This removable front cover closes the service opening low in a robot's body and gives a strip of sensors its view of the floor ahead. The opening starts 190 mm above the floor, 257 mm wide, and narrows to 238 mm at 495 mm, with top corners of radius 27; the body round it is curved both ways, 2.6 mm thick, and stands 263 to 271 mm ahead of the robot's axis along its middle. A frame behind offers 7.2 mm holes at x ±112, height 227, and M3 threads at x ±104, height 424, in 11 mm pockets whose floors lie 249 mm ahead of the axis. The sensor strip, 199 × 35 mm, has its face 238 mm ahead of the axis, centred at height 461, and needs a clear window of 194 × 30. Twenty a year, painted to match the body.

The hatch continues a doubly curved skin and also needs pegs, bosses and a sunken window. Sintered PA12 grows all of these in one piece, and 20 a year justify no mould. It is filled and painted.

The wall is 2.6 mm like the body's, with a seam of 1 mm at the sides and the top. Two 6 mm pegs locate the foot, and two M3 screws hold the top, so it comes off with one key.

Sintered parts shrink unevenly over such distances. The pegs therefore have 0.6 mm of room all round in their holes, and the screw holes are 3.6 mm. The foot can shift by 0.6 mm, which the seam still hides. The screw bosses are 10 mm across, reach down into the frame's pockets and leave 3 mm under the heads.

The window is a funnel with its own wall. Its sill falls 16 mm over 32 mm outward, so the sensors look down past it. The sensor strip is glued on behind.

The model, in build123d:

```python
"""Hatch."""

import functools
import math
from build123d import *

SPINE_Y = 8  # neck, shoulders and the seam of the shells lie in this plane
SHELL_WALL = 2.6
SHELL_DRAFT = 1.3
HEM_Z = 190
TORSO_ROWS = (
    (140, 255, 260, 250, 2.0, 2.0),
    (190, 266, 274, 256, 2.1, 2.0),
    (230, 269, 279, 254, 2.1, 2.0),
    (310, 259, 279, 232, 2.3, 2.0),
    (385, 245, 277, 210, 2.5, 2.0),
    (460, 228, 273, 186, 2.8, 2.1),
    (525, 208, 269, 164, 3.4, 2.2),
    (580, 200, 271, 154, 3.9, 2.3),
    (660, 202, 283, 150, 4.3, 2.4),
    (740, 208, 298, 150, 4.7, 2.6),
    (810, 212, 308, 150, 5.0, 2.8),
    (900, 215, 314, 150, 5.0, 3.2),
    (1090, 215, 316, 150, 5.0, 3.6))
HATCH_HALF, HATCH_FOOT, HATCH_TOP, HATCH_CORNER = 118, 128, 494, 26
STRIP_W, STRIP_H, STRIP_Z, STRIP_Y, STRIP_FLARE = 194, 30, 461, -238, 16
HATCH_SCREW_X, HATCH_SCREW_Z = 104, 424
BAND_TOP = 205
CUT, KEEP = Mode.SUBTRACT, Mode.INTERSECT
XY = Plane.XY
XZ = Plane.XZ
FAR = 700


def sin(angle):
    return math.sin(math.radians(angle))


def cos(angle):
    return math.cos(math.radians(angle))


def tan(angle):
    return math.tan(math.radians(angle))


def outline(*points):
    """A closed sketch through (x, y) or (x, y, corner radius)."""
    with BuildSketch() as sketch:
        Polygon(*[p[:2] for p in points], align=None)
        for p in points:
            if len(p) > 2 and p[2]:
                fillet(sketch.vertices().sort_by_distance((*p[:2], 0))[0], p[2])
    return sketch.sketch


def pad(x0, x1, y0, y1, r=0):
    return outline((x0, y0, r), (x1, y0, r), (x1, y1, r), (x0, y1, r))


def plate(w, h, r=0, at=(0, 0)):
    return pad(at[0] - w / 2, at[0] + w / 2, at[1] - h / 2, at[1] + h / 2, r)


def discs(d, *points):
    with BuildSketch() as sketch:
        with Locations(*(points or [(0, 0)])):
            Circle(d / 2)
    return sketch.sketch


def prism(plane, sketch, start, end, mode=Mode.ADD):
    """Extrudes the sketch from start to end along the plane's normal."""
    return extrude(plane.offset(start) * sketch, end - start, dir=plane.z_dir, mode=mode)


def holes(plane, points, d, start=-2 * FAR, end=2 * FAR):
    prism(plane, discs(d, *points), start, end, CUT)


def rod(plane, d, start, end, *points):
    prism(plane, discs(d, *points), start, end)


def between(rows, count):
    """Sections at even steps, on curves that pass through the given ones and never overshoot them."""
    steps = [math.dist(a[:3], b[:3]) for a, b in zip(rows, rows[1:])]
    rates = [[(v - u) / h for u, v in zip(a, b)] for a, b, h in zip(rows, rows[1:], steps)]
    slopes = [rates[0], *([2 * p * q / (p + q) if p * q > 0 else 0 for p, q in zip(a, b)] for a, b in zip(rates, rates[1:])), rates[-1]]
    out = []
    for i in range(count):
        s, k = i * sum(steps) / (count - 1), 0
        while k < len(steps) - 1 and s > steps[k]:
            s, k = s - steps[k], k + 1
        t, h = s / steps[k], steps[k]
        out.append([(1 + 2 * t) * (1 - t) ** 2 * a + t * (1 - t) ** 2 * h * p + t * t * (3 - 2 * t) * b + t * t * (t - 1) * h * q
                    for a, b, p, q in zip(rows[k], rows[k + 1], slopes[k], slopes[k + 1])])
    return out


def superellipse(angle, n):
    r = (abs(cos(angle)) ** n + abs(sin(angle)) ** n) ** (-1 / n)
    return r * cos(angle), r * sin(angle)


@functools.cache
def sculpted(rows, seam_y, way, wall, count, spans, crown_draft=0):
    """The front (way -1) or the back (+1) of a body, lofted through level sections that lean in from the seam by the draft and run on a little past it.
    With a wall, the room inside it."""
    (depth, full), lean = (2, 4) if way < 0 else (3, 5), tan(SHELL_DRAFT)
    grid = [[Vector(-way * c * (row[1] - lean * row[depth] * s), seam_y + way * s * row[depth], row[0])
             for c, s in (superellipse(180 * k / spans, row[full]) for k in range(spans + 1))] for row in between(rows, count)]
    sections = []
    for i, points in enumerate(grid):
        below, above = grid[max(i - 1, 0)], grid[min(i + 1, count - 1)]
        along = [Vector(0, way, 0), *(b - a for a, b in zip(points, points[2:])), Vector(0, -way, 0)]
        inside = [p - (b - a).cross(t).normalized() * wall for p, a, b, t in zip(points, below, above, along)]
        if i in (0, count - 1):
            inside = [Vector(p.X, p.Y, inside[0].Z) for p in inside]
        step = abs(points[1].Y - seam_y)
        ends = [p + Vector(math.copysign(lean, p.X), -way, 0) * step for p in (inside[0], inside[-1])]
        fall = tan(crown_draft) * i / (count - 1) * way
        inside = [p - Vector(0, 0, fall * (p.Y - seam_y)) for p in (ends[0], *inside, ends[1])]
        sections.append(Wire([Edge.make_spline(inside, parameters=list(range(spans + 3))), Edge.make_line(inside[-1], inside[0])]))
    return Solid.make_loft(sections)


def column(way, wall=0):
    return sculpted(TORSO_ROWS, SPINE_Y, way, wall, 20, 24)


def hatch_outline(more=0):
    top, corner = HATCH_TOP + more, HATCH_CORNER + more
    return outline((-HATCH_FOOT - more, HEM_Z - 20), (HATCH_FOOT + more, HEM_Z - 20), (HATCH_HALF + more, top, corner), (-HATCH_HALF - more, top, corner))


HATCH_BOLTS = [(s * HATCH_SCREW_X, HATCH_SCREW_Z) for s in (-1, 1)]
HATCH_PEGS = [(s * (HATCH_FOOT - 16), BAND_TOP + 22) for s in (-1, 1)]
HATCH_SEAT = 252  # the heads of its two screws bear this far in front of the axis
HATCH_PEG_D = 6
HATCH_BOLT_HOLE = 3.6


def strip_recess(more):
    """The sunken window of the sensor strip; its sill slopes outward."""
    with BuildPart() as part:
        with BuildSketch(XZ.offset(-STRIP_Y)):
            RectangleRounded(STRIP_W + 2 * more, STRIP_H + 2 * more, 13 + more)
        with BuildSketch(XZ.offset(32 - STRIP_Y)):
            with Locations((0, -STRIP_FLARE / 2)):
                RectangleRounded(STRIP_W + 6 + 2 * more, STRIP_H + STRIP_FLARE + 2 * more, 18 + more)
        loft()
    return Pos(0, 0, STRIP_Z) * part.part


with BuildPart() as part:
    prism(XZ, hatch_outline(), 100, FAR)
    prism(XY, plate(FAR, FAR), HEM_Z, FAR, KEEP)
    add(column(-1, SHELL_WALL), mode=CUT)
    add(strip_recess(2.5))
    rod(XZ, 10, HATCH_SEAT - 3, FAR, *HATCH_BOLTS)
    rod(XZ, HATCH_PEG_D, 232, FAR, *HATCH_PEGS)
    add(column(-1), mode=KEEP)
    add(strip_recess(0), mode=CUT)
    holes(XZ, HATCH_BOLTS, HATCH_BOLT_HOLE)
    holes(XZ, HATCH_BOLTS, 6.5, HATCH_SEAT, FAR)

result = part.part
```
